The last gear of a sweeping brush's drive also carries the brush. Along its axis, measured down from the motor's face, a fixed 2 mm pin leaves its case through a collar that ends at 2.6 mm, and itself ends at 18 mm; a cover begins at 17 mm and has a plain bearing of 6.05 mm bore down to 20.6 mm. A 12-tooth pinion of module 0.6 drives it from 15 mm away, between 11.8 and 16.2 mm, and the wheel above that pinion, between 7.8 and 11.8 mm, comes within 3.2 mm of the axis. The brush's socket, 5.95 mm round with flats 4.7 mm apart, sits between 21.3 and 25.5 mm and is held by a 2.2 mm screw. The brush turns at 150 rpm, is pushed up by sills, and puts 0.2 N m on the gear when it jams. Two per robot make 200,000 a year.

Module 0.6 and a 15 mm centre distance ask for 38 teeth. At 0.2 N m the tooth force is 0.2 / 0.0114 = 17.5 N; over a 3.6 mm face, with a form factor of 0.35, that is 23 MPa, which PA6 takes. Moulding gear and spindle in one piece saves a joint.

The spindle is 5.85 mm and ends in flats 4.6 mm apart, with a pilot hole for the screw. Taken as a 4.6 mm shaft it sees about 11 MPa in torsion.

Upward runs a hub 5 mm across, thin enough to pass the neighbouring wheel. A blind bore lets the pin guide the gear over most of its length. The bore ends 0.25 mm beyond the pin, so a push from the floor lands on the pin's end, at a tiny radius with little friction. The hub's free end then touches nothing, and can carry the gate.

The model, in CadQuery:

```python
"""Brush gear. z runs down from the motor's face."""

import math
import cadquery as cq

DRAFT, DEEP_DRAFT = 1, 0.6  # the second for tall ribs, bosses and cores
SMALL_PILOT = 1.8
PIN_FREE = 2.15
BRUSH_STAGE = (0.6, 12, 38)
GEAR_SHIFT = 0.3
BACKLASH = 0.1  # modules off each tooth
PLANE_A = (2.8, 7.4)
PLANE_C = (12.6, 16.2)
BRUSH_TOP = 39.5  # height of the motor's face over the floor; SPINDLE_Z is the height of the spindle's end
BRUSH_DEPTH = 17
BRUSH_PIN_L = 18
SPINDLE_D, SPINDLE_FLATS, SPINDLE_Z, SPINDLE_GRIP = 6, 4.6, 14, 4.2


def lean(height, draft=DRAFT):
    return abs(height) * math.tan(math.radians(draft))


def polar(radius, angle):
    return radius * math.cos(math.radians(angle)), radius * math.sin(math.radians(angle))


def seats(d, zs, draft=DEEP_DRAFT):
    """A tapered hole for a pin or screw, with a lead-in at the first height, where d holds."""
    lead = zs[0] + math.copysign(0.3, zs[1] - zs[0])
    neck = d / 2 - lean(0.3, draft)
    return turned(
        (0, zs[0]),
        (neck + 0.3, zs[0]),
        (neck, lead),
        (d / 2 - lean(zs[1] - zs[0], draft), zs[1]),
        (0, zs[1]),
    )


def turned(*profile):
    """Revolves a profile of (radius, height) corners about z."""
    return cq.Workplane("XZ").polyline(profile).close().revolve(360, (0, 0, 0), (0, 1, 0))


def flats(d, across, zs):
    """A drafted round with two flats, which carries torque; its sizes hold at the first height."""
    height = zs[1] - zs[0]
    narrowing = lean(height)
    key = turned((0, zs[0]), (d / 2, zs[0]), (d / 2 - narrowing, zs[1]), (0, zs[1]))
    block = (
        cq.Workplane("XY", origin=(0, 0, zs[0]))
        .rect(2 * d, across)
        .workplane(offset=height)
        .rect(2 * d - 2 * narrowing, across - 2 * narrowing)
        .loft(ruled=True)
    )
    return key.intersect(block)


def toothed(module, count, zs):
    """A wheel with 20 degree involute teeth and a gap on +x."""
    shift, pressure = -GEAR_SHIFT, math.radians(20)
    pitch = module * count / 2
    base, root, tip = pitch * math.cos(pressure), pitch - module * (1.25 - shift), pitch + module * (0.9 + shift)

    def involute(angle):
        return math.tan(angle) - angle

    def half(r):
        thickness = (math.pi / 2 + 2 * shift * math.tan(pressure) - BACKLASH) / count
        return math.degrees(thickness + involute(pressure) - involute(math.acos(min(base / r, 1))))

    step = 360 / count
    flank = (base, (base + tip) / 2, tip)
    outline = cq.Workplane("XY", origin=(0, 0, zs[0])).moveTo(*polar(root, half(base) - step / 2))
    for k in range(count):
        middle = (k + 0.5) * step
        up = [polar(r, middle - half(r)) for r in flank]
        down = [polar(r, middle + half(r)) for r in flank]
        outline = (
            outline.lineTo(*polar(root, middle - half(base)))
            .lineTo(*up[0])
            .threePointArc(up[1], up[2])
            .lineTo(*down[2])
            .threePointArc(down[1], down[0])
            .lineTo(*polar(root, middle + half(base)))
        )
    return outline.close().extrude(zs[1] - zs[0])


def gear_wheel(stage, zs, hub_d):
    """A wheel with a rim and a web; it is cored from the first height."""
    module, _, count = stage
    rim, web = module * (count / 2 - 1.6) - 1.6, zs[1] - 1.8
    core = turned((hub_d / 2, zs[0]), (rim, zs[0]), (rim - 0.2, web), (hub_d / 2 + 0.2, web))
    return toothed(module, count, zs).cut(core)


foot, end = PLANE_A[0] + 0.6, BRUSH_TOP - SPINDLE_Z
grip, collar = end - SPINDLE_GRIP, BRUSH_DEPTH - 0.2
spindle_d = SPINDLE_D - 0.15
hub_r = 5 / 2 + lean(PLANE_C[0] - foot)

shaft = turned(
    (0, foot),
    (5 / 2, foot),
    (hub_r, PLANE_C[0]),
    (hub_r, PLANE_C[1]),
    (SPINDLE_D / 2 + 1, PLANE_C[1]),
    (SPINDLE_D / 2 + 1, collar),
    (spindle_d / 2 + lean(grip - collar, DEEP_DRAFT), collar),
    (spindle_d / 2, grip),
    (0, grip),
)

result = (
    gear_wheel(BRUSH_STAGE, PLANE_C, 5.4)
    .union(shaft)
    .union(flats(spindle_d, SPINDLE_FLATS, (grip, end)))
    .cut(seats(PIN_FREE + 0.25, (foot, BRUSH_PIN_L + 0.25)))  # its floor takes the thrust on the pin's end, so the gate scar on the foot runs free
    .cut(seats(SMALL_PILOT, (end, end - 5.8)))
)
```
